A tilt cylinder moves a forklift's mast through a lug on the rear face of each mast rail. With that face and the rail's lower end as datum, the pin's axis lies 78 mm behind and 114 mm up. The pin is 18 mm thick and turns in a dry bush of 20 mm outside diameter, 15 mm long and rated 140 MPa. The cylinder's fork has a slot 22 mm wide, which ends 28 mm behind the pin; its cheeks reach 22 mm ahead. At relief pressure the cylinder pushes with 31.4 kN or pulls with 21.6 kN, while the mast tilts 3° forward and 5° back about an axis 58 mm behind the rail's face and 915 mm above its lower end. A cross tie 15.9 mm thick meets the lug's inner side, with its rear face 51 mm behind the rail. At full forward tilt the lug's rear end passes through a window in the truck's frame. With the mast upright, the window's front lies 108 mm behind the rail's face, and it is open from 80 to 148 mm above the rail's lower end. A year's trucks take 300 lugs.

The slot sets the thickness: S355 plate of 19 mm leaves 1.5 mm on each side. The bush then sees 31.4 kN / (18 × 15) = 116 MPa at relief, within its rating.

The lug has two zones. Against the rail it is 105 mm high, for a long weld and a full-height seat for the tie. Behind the tie it narrows to a nose that fits into the fork and through the frame's window, whose top it clears by 2.6 mm at full forward tilt. The nose ends 22 mm behind the pin, 6 mm short of the slot's end.

Pulling is the harder case for the nose. About 28 mm of plate remains above and below the hole together, so 21.6 kN gives 41 MPa there. The 12 mm behind the hole shears at 47 MPa.

The outline is plasma-cut. The 20 mm hole is reamed after welding, when heat can no longer distort the bush's seat.

CAD program (CadQuery, mm):

```python
"""Mast foot. Ends the lower tie and is the tilt rod's lug.

x runs forward and z up from the truck's origin: the rail's rear face is at x = OUTER_BACK, and its lower end at z = 25."""

import cadquery as cq

T19 = 19.05
WEB_W = 82.55
OUTER_X = 1616
RAIL_HALF = WEB_W / 2 + T19
OUTER_BACK = OUTER_X - RAIL_HALF
LOW_TIE_X = 1505
LOW_TIE_Z = (70, 175)
TILT_Z = 139
TILT_ROD_X = 1478
TILT_BUSH_D = 20

points = [
    (OUTER_BACK, LOW_TIE_Z[0]),
    (OUTER_BACK, LOW_TIE_Z[1]),
    (LOW_TIE_X, LOW_TIE_Z[1]),
    (TILT_ROD_X - 22, TILT_Z + 18),
    (TILT_ROD_X - 22, TILT_Z - 20),
    (LOW_TIE_X, TILT_Z - 28),
    (LOW_TIE_X, LOW_TIE_Z[0]),
]
thickness = T19

result = (
    cq.Workplane("XZ")
    .polyline(points)
    .close()
    .moveTo(TILT_ROD_X, TILT_Z)
    .circle(TILT_BUSH_D / 2)
    .extrude(thickness / 2, both=True)
    .edges("|Y")
    .edges("<X")
    .fillet(18)
    .edges("|Y")
    .edges(cq.selectors.NearestToPointSelector((LOW_TIE_X, 0, TILT_Z - 28)))
    .fillet(8)
)
```
